A drone stands on two folding legs, each leaning 17° outward from the vertical. You are designing the straight member between the pivot fitting and the foot fitting. Measure along the leg from the pivot.

The upper socket has a 16.2 mm bore from 4 to 31 mm. An M2.5 screw crosses it at 25 mm, in the plane in which the leg swings. The foot fitting has a 16 mm bore with a pinch collar, from its mouth at 165 mm to its floor at 189 mm. The skid's axis lies at 201 mm, and its rubber buffers meet the ground 9 mm below that axis. With the leg down, a sprung clip of 16.06 mm bore also grips the member from 37 to 47 mm.

In the worst landing the skid receives 57 N upward and 34 N outward, which bends the leg with 8.7 N m at the socket's mouth. Weight counts, and so does price: the aircraft is sold to schools. 6,000 a year.

Both fittings take a 16 mm round, so a stock tube sawn to length is the cheapest answer. It runs from the socket's stop at 4 mm to the foot's floor at 189 mm, so it is 185 mm long.

With a 1 mm wall the section modulus is 166 mm³, and 8,700 / 166 gives 52 MPa at the socket's mouth. Phenolic laminate tube stands roughly 100 MPa in bending. Carbon would have far more in hand, but at a much higher price.

The only other operation is a 2.8 mm cross hole, 21 mm from the upper end. It lies in the bending plane, where it costs most: the modulus drops to about 127 mm³. Some of the moment has already passed into the socket there, so the nominal stress is again about 53 MPa, but it peaks at the hole's edge. A landing test has to prove that spot.

CAD program (CadQuery, mm):

```python
"""Leg tube. Its upper end lies at the origin, 4 mm from the pivot, and x runs down the leg."""

import cadquery as cq

CLEAR_25 = 2.8
TUBE_D, TUBE_WALL = 16, 1
LEG_TUBE = 185
TUBE_ROOT = 4  # from a pivot to the end of its tube
CROSS_AT = 25


def tube(diameter, length, *holes_at, hole=CLEAR_25):
    """A tube along x from the origin, with cross holes along y."""
    part = (
        cq.Workplane("YZ")
        .circle(diameter / 2)
        .circle(diameter / 2 - TUBE_WALL)
        .extrude(length)
    )
    for x in holes_at:
        part = part.cut(
            cq.Workplane("XZ").center(x, 0).circle(hole / 2).extrude(diameter, both=True)
        )
    return part


result = tube(TUBE_D, LEG_TUBE, CROSS_AT - TUBE_ROOT)
```
